We need an abutment for the screw that tensions a drive chain. Take the pinion's nominal axis as x = 0, with x pointing away from the driven wheel.

- It stands on the flat face of a 6 mm steel frame plate, on a nose 36 mm wide that ends at x = 81.
- An M6 x 35 cap screw, head 10 mm across, runs along x in the nose's middle plane, 11 mm from the plate's face. Its head bears on the side away from the wheel.
- The sliding motor mount that it pulls comes as near as x = 65.
- The screw pulls toward the wheel with up to 2.35 kN.

It works outdoors in chlorine-bearing mist. We use 80 a year.

The pull acts 11 mm above the foot, so the foot sees 2350 x 11 = 26 N m. A 6 mm plate 30 mm wide has a section modulus of 180 mm³ there, which gives 144 MPa. S355 carries that with a factor of about 2.5, and it welds to the frame plate. Both are painted after welding, against the mist.

The lug is laser-cut, 30 x 22 x 6 mm. On the 36 mm nose its width leaves 3 mm a side for the weld. Its 6 mm thickness fits between the mount's last position and the nose's end: it stands from x = 71 to 77, which leaves 6 mm and 4 mm. A 3 mm fillet weld runs all round the foot, as seams on the short sides alone would break. The moment puts 26 / 0.006 = 4.3 kN on each 30 mm seam, which is 68 MPa over its 2.1 mm throat.

The 7 mm hole sits 11 mm up and gives the M6 screw half a millimetre all round, which takes up weld distortion. The 10 mm head then clears the frame plate by 6 mm. The two free corners are rounded to 5 mm, and tumbling breaks the cut edges.

The part in FreeCAD (millimetres):

```python
"""Draw lug. Stands with its edge, y = 0, on the nose of the frame plate. z is the brief's x, and z = 0 lies at x = 71."""

import FreeCAD as App
import Part
from FreeCAD import Vector

PLATE_T = 6
DRAW_LUG = (30, 22)
DRAW_Z = 11


def pierced(shape, depth, *groups):
    """Round holes square to the XY plane, depth to each side; each group is a diameter and its places."""
    for d, places in groups:
        for x, y in places:
            shape = shape.cut(Part.makeCylinder(d / 2, 2 * depth, Vector(x, y, -depth)))
    return shape


width, height = DRAW_LUG
lug = Part.makeBox(width, height, PLATE_T, Vector(-width / 2, 0, 0))
corners = [
    e for e in lug.Edges
    if abs(e.CenterOfMass.y - height) < 1e-6 and abs(e.CenterOfMass.z - PLATE_T / 2) < 1e-6
]
lug = lug.makeFillet(5, corners)
lug = pierced(lug, 2 * PLATE_T, (7, [(0, DRAW_Z)]))

result = lug
Part.show(result)
```
